- Fixed axle of a hub motor wheel on a delivery robot; 600 a year.
- Datum: the wheel's mid-plane, outboard positive, mm.
- Rotating hub: bearing 6001 from 11 to 19, bearing 6002 from −19 to −10, with a lip seal for a 15 mm shaft beyond it.
- Stator carrier: 17 mm bore from −4 to 7, with a 5 × 5 × 10 key; it must not slide.
- Arm: a plate face at −29.7 and the arm's far face at −41.5. Both have an upright slot for an M12 axle with 10 mm flats. The M12 × 1.25 nut is 12 mm high and tightened to 40 N m.
- A 5.8 mm cable enters from the arm's end; its cores come out between the inner bearing and the carrier. Potting resin seals it into the axle.
- Loads: 667 N upward, as far out as +14; 11 N m of motor torque.
- Wet, salted roads outside the seal.

The cable decides this axle: it has to pass through the arm's end, where the thread is only 12 mm. A 6.5 mm bore leaves a thin wall, so the steel must be strong. I take 42CrMo4.

At the arm, 667 N × 43.7 mm = 29 N m gives 192 MPa in the bored, flattened section. The nut adds about 235 MPa. Together that is below the 600 MPa and more at which this steel yields when tempered.

Turning gives the steps. Journals for the 6001 and 6002 are slip fits, so that the hub can be drawn off. Between the inner bearing and the carrier stands a 19 mm collar. It locates both, and its extra metal makes up for the 4.5 mm cross hole that lets the cores out. The bore ends there, so the outboard end stays solid.

A circlip groove at 7 mm holds the carrier. The keyseat is cut tight, so that the key can't work loose under reversing torque. Zinc plating protects the exposed end.

CAD program (CadQuery, mm):

```python
"""Axle."""

import cadquery as cq

BOTH = (1, -1)
SHEET = 2.28
BEARINGS = {6001: (12, 28, 8, 17.1), 6002: (15, 32, 9, 20.4), 6004: (20, 42, 12, 27)}  # bore, outside, width, inner ring
JOURNALS = {number: BEARINGS[number][0] - 0.025 for number in BEARINGS}  # ISO 286 f7: the inner rings slide on by hand, those of the wheels wet with bearing-fit compound
OUTER_BEARING_Z = 11
END_PLAY = 0.1
AXLE_TIP, ARM_FACE, AXLE_COLLAR, AXLE_END = -53.5, -32, (-10, -4), 18.8
AXLE_SHOULDER = ARM_FACE + SHEET
AXLE_THREAD = 12
AXLE_FLATS = 10
AXLE_BORE = 6.5
AXLE_SEAT = 17
WIRE_HOLE, WIRE_HOLE_Z = 4.5, -7
KEY_W = 5
KEY_L = 10
KEY_Z = 2
KEY_FLOOR = 5.5
KEY_GRIP = 0.03
STACK = 14
CIRCLIP_GROOVE_D, CIRCLIP_GROOVE_W = 16.2, 1.1  # DIN 471
CIRCLIP_Z = (STACK / 2, STACK / 2 + CIRCLIP_GROOVE_W)


def half_section(corners):
    """(radius, z) points from corners (diameter, z) or (diameter, z, chamfer)."""
    spots, points = [cq.Vector(c[0] / 2, c[1]) for c in corners], []
    for k, corner in enumerate(corners):
        near = (spots[k - 1], spots[(k + 1) % len(spots)])
        points += [spots[k] + (n - spots[k]).normalized() * corner[2] for n in near] if len(corner) > 2 else [spots[k]]
    return [(p.x, p.y) for p in points]


def turned(corners):
    """A body of revolution about z."""
    return cq.Workplane("XZ").polyline(half_section(corners)).close().revolve(360, (0, 0), (0, 1))


CARRIER_SEAT, AXLE_STEP = AXLE_SEAT + 0.03, OUTER_BEARING_Z - END_PLAY
AXLE = [(AXLE_BORE, AXLE_TIP), (AXLE_THREAD, AXLE_TIP, 0.9), (AXLE_THREAD, AXLE_SHOULDER), (JOURNALS[6002], AXLE_SHOULDER, 0.3), (JOURNALS[6002], AXLE_COLLAR[0]),
        (19, AXLE_COLLAR[0]), (19, AXLE_COLLAR[1]), (CARRIER_SEAT, AXLE_COLLAR[1]), (CARRIER_SEAT, CIRCLIP_Z[0]), *((CIRCLIP_GROOVE_D, z) for z in CIRCLIP_Z), (CARRIER_SEAT, CIRCLIP_Z[1]),
        (CARRIER_SEAT, AXLE_STEP, 0.6), (JOURNALS[6001], AXLE_STEP), (JOURNALS[6001], AXLE_END, 0.6), (0, AXLE_END), (0, AXLE_COLLAR[1]), (AXLE_BORE, AXLE_COLLAR[1])]

flats = (
    cq.Workplane("XY", origin=(0, 0, AXLE_TIP))
    .pushPoints([(s * (AXLE_FLATS / 2 + AXLE_THREAD) / 2, 0) for s in BOTH])
    .rect(AXLE_THREAD - AXLE_FLATS / 2, 2 * AXLE_THREAD)
    .extrude(AXLE_SHOULDER - AXLE_TIP)
)
keyway = (
    cq.Workplane("XZ", origin=(0, KEY_FLOOR, KEY_Z))
    .slot2D(KEY_L, KEY_W - KEY_GRIP, 90)
    .extrude(-KEY_W)
)
wire_hole = (
    cq.Workplane("XZ", origin=(0, 0, WIRE_HOLE_Z))
    .circle(WIRE_HOLE / 2)
    .extrude(AXLE_SEAT, both=True)
)

result = turned(AXLE).cut(flats).cut(keyway).cut(wire_hole)
```
